Each of a desk robot's two driven wheels is built from an inner and an outer half. The outer half's rim needs a running surface. Distances run along the axle from the wheel's middle plane, outward, in mm.

- Rim: hard ABS cone, radius 28 at 0 and 25.4 at 21.3.
- Rolling radius: 30.
- The inner half has its own tread, which ends 0.5 short of the middle plane. The two must not rub.
- The wheel well leaves about 1.4 above the wheel at the tightest.
- Load: up to 8 N per wheel; drive torque up to 0.25 N m.
- Grip: friction of at least 0.6 on a smooth table, so that the robot holds on a slope.
- It turns on the spot often, and mustn't mark furniture or creep round the rim.
- 40,000 a year, two per robot.

Friction of 0.6 on a polished table calls for a soft surface, and a stretched-on band could creep under 0.25 N m. I mould TPE directly over the ABS rim, so the bond carries the torque and no glue or fitting is needed.

The tread is 2 mm thick at its edges and about 2.6 mm between them. Its outside follows the cone of the rim, from radius 30 beside the middle to 27.5 at 20.3 mm out, with a slight crown. The wheel therefore stands near its middle plane, and turning on the spot scrubs a narrow strip instead of the full width.

It starts 0.5 mm from the middle plane. With the other tread that leaves a groove 1 mm wide, so the soft edges never rub and the joint between the wheel halves lies in the groove. At the outer end it runs down to the rim's corner, with no loose lip to peel.

CAD program (build123d, mm):

```python
"""Outer tread."""

import math
from build123d import *

WHEEL_R = 30
TREAD_HALF = 20.3
TREAD_EDGE_R = 27.5
GROOVE = 1
RIM_R = 28


def sketch(points, plane=Plane.XY):
    """A face through corners (x, y); (x, y, x, y) is an arc through the first pair to the second."""
    edges, here = [], points[0]
    for point in [*points[1:], points[0]]:
        edges.append(Edge.make_three_point_arc(here, point[:2], point[2:]) if len(point) == 4 else Edge.make_line(here, point))
        here = point[-2:]
    return plane * Face(Wire(edges))


def half_section(*points):
    """Radius and z of a round piece, to be revolved about Z."""
    return sketch(points, Plane.XZ)


OUTER_RIM = [(RIM_R, 0), (25.4, TREAD_HALF + 1)]


def tread_crown(hand):
    """From the groove to the edge of the tread."""
    return [(WHEEL_R, hand * GROOVE / 2), (WHEEL_R - (WHEEL_R - TREAD_EDGE_R) / 4, hand * TREAD_HALF / 2, TREAD_EDGE_R, hand * TREAD_HALF)]


def at_groove(rim):
    (r0, _), (r1, z1) = rim[:2]
    return r0 + (r1 - r0) * GROOVE / 2 / abs(z1), math.copysign(GROOVE / 2, z1)


with BuildPart() as tread:
    revolve(half_section(*tread_crown(1), OUTER_RIM[1], at_groove(OUTER_RIM)), Axis.Z)

result = tread.part
```
